A turnover table for welding is carried at each end by a round faceplate that turns. This part stands out from the faceplate, square to it, and the table's end is bolted on top.

- It is welded to the faceplate's flat face along one edge. The faceplate is 260 mm across, and with the table level this part's top lies 71 mm below its axis.
- The table's bolt line runs parallel to that face, 34 mm from it: three M10 screws at 0 and ±90 mm, and two 12 mm dowels at ±55 mm.
- At one end of the table the screws stand in insulating bushes of 13.8 mm outside. The same part must serve both ends.
- The table's end tube is 40 mm wide, centred on the bolt line.
- Load: 1.6 kN of weight in any direction as the table turns, and 600 N m of turning torque about the faceplate's axis, 1,500 at peak.
- Four in each cell, 800 a year.

The worst bolt carries its share of the torque and the weight: 1,500 / 0.18 + 1,600 / 3 = 8,900 N, on a 34 mm lever from the weld. The underside lies 85 mm below the axis, where the faceplate ends 98 mm from the middle, only 8 mm beyond that bolt. If these 8 mm resist, and 41 mm on the bolt's inner side, the section modulus is 49 x 14² / 6 = 1,600 mm³ and the stress about 190 MPa. S235 yields at 235 MPa, so a 14 mm plate of it is enough at the peak, though with only a quarter to spare, and it welds readily.

The ledge is 250 mm long, which leaves 35 mm beyond the outer bolts' centres, and 64 mm deep, so it reaches 10 mm past the end tube.

The outline is laser cut. The bolt holes are 14 mm, to take the insulating bushes; where there are none, heavy washers bridge the gap round the M10 screws. The two dowel holes are reamed to 12 mm, since the dowels place the table. The top is faced after welding, because the weld pulls the plate out of square. The blank is therefore cut from 15 mm plate, so that 14 mm remain.

CAD program (CadQuery, mm):

```python
"""Ledge, from the middle of its underside; the edge at x = 32 is welded to the faceplate."""

import cadquery as cq

FACE_X = 529
TABLE_L = 1030
TABLE_TUBE = (40, 80, 4, 6)
LEDGE_T = 14
LEDGE_W = 64
LEDGE_L = 250
LEDGE_BOLTS = (-90, 0, 90)
TABLE_END_X = (TABLE_L - TABLE_TUBE[0]) / 2
LEDGE_DOWELS, LEDGE_DOWEL_D = (-55, 55), 12  # they place the table: of laminate at the insulated end, of steel at the other
LEDGE_MID = (TABLE_END_X - FACE_X + LEDGE_W / 2, 0, LEDGE_T)

result = (
    cq.Workplane("XY")
    .box(LEDGE_W, LEDGE_L, LEDGE_T, centered=(True, True, False))
    .edges("|Z")
    .fillet(1)
    .faces(">Z")
    .workplane(origin=LEDGE_MID)
    .pushPoints([(0, y) for y in LEDGE_BOLTS])
    .hole(14)
    .faces(">Z")
    .workplane(origin=LEDGE_MID)
    .pushPoints([(0, y) for y in LEDGE_DOWELS])
    .hole(LEDGE_DOWEL_D)
)
```
